A rubber boot on a steering joint needs a rigid base that holds it to the housing. The housing offers a turned spigot, 42 h8, rising 4.5 mm from a flat shoulder about 50 mm across, with a 0.5 mm chamfer at its top. Leave the top 1.5 mm of the spigot free, because the rubber seals there.

The rubber is bonded to the face away from the shoulder. Its body is 47.5 mm across at the base, and a tubular tool must be able to push the base home from outside that. Grease pressure inside the boot tries to lift it off, and no other fastening is available. Stay within 60 mm diameter. It lives in mud and salt water. Yearly need: 100,000.

With only the spigot to hold on to, the ring relies on a press fit. Its bore is 41.9 H8 after plating, which on a 42 h8 spigot is 0.02 to 0.10 mm tight at the tolerance limits. A punched edge is too rough and tapered for that, so the bore is shaved after blanking.

DC01 strip 3 mm thick fills the spigot's height below the rubber's sealing zone. The outside is 53.5 mm, which leaves a 3 mm ledge around the 47.5 mm boot for the pressing tool. The ring is then 5.8 mm wide, nearly twice its thickness, so it blanks cleanly. Zinc plating resists the salt. The hold against grease pressure at the loosest fit has to be tested.

The model, in OpenSCAD:

```openscad
// Boot ring. z = 0 is the centre of the joint's ball, 8.5 mm below the housing's shoulder.

$fn = 96;

SHOULDER_Z = 8.5;
SPIGOT_D = 42;
RING_OD = 53.5;
RING_T = 3;
RING_FIT = 0.1;
RING_ID = SPIGOT_D - RING_FIT;

module ring() {
    translate([0, 0, SHOULDER_Z])
        linear_extrude(height = RING_T)
            difference() {
                circle(d = RING_OD);
                circle(d = RING_ID);
            }
}

ring();
```
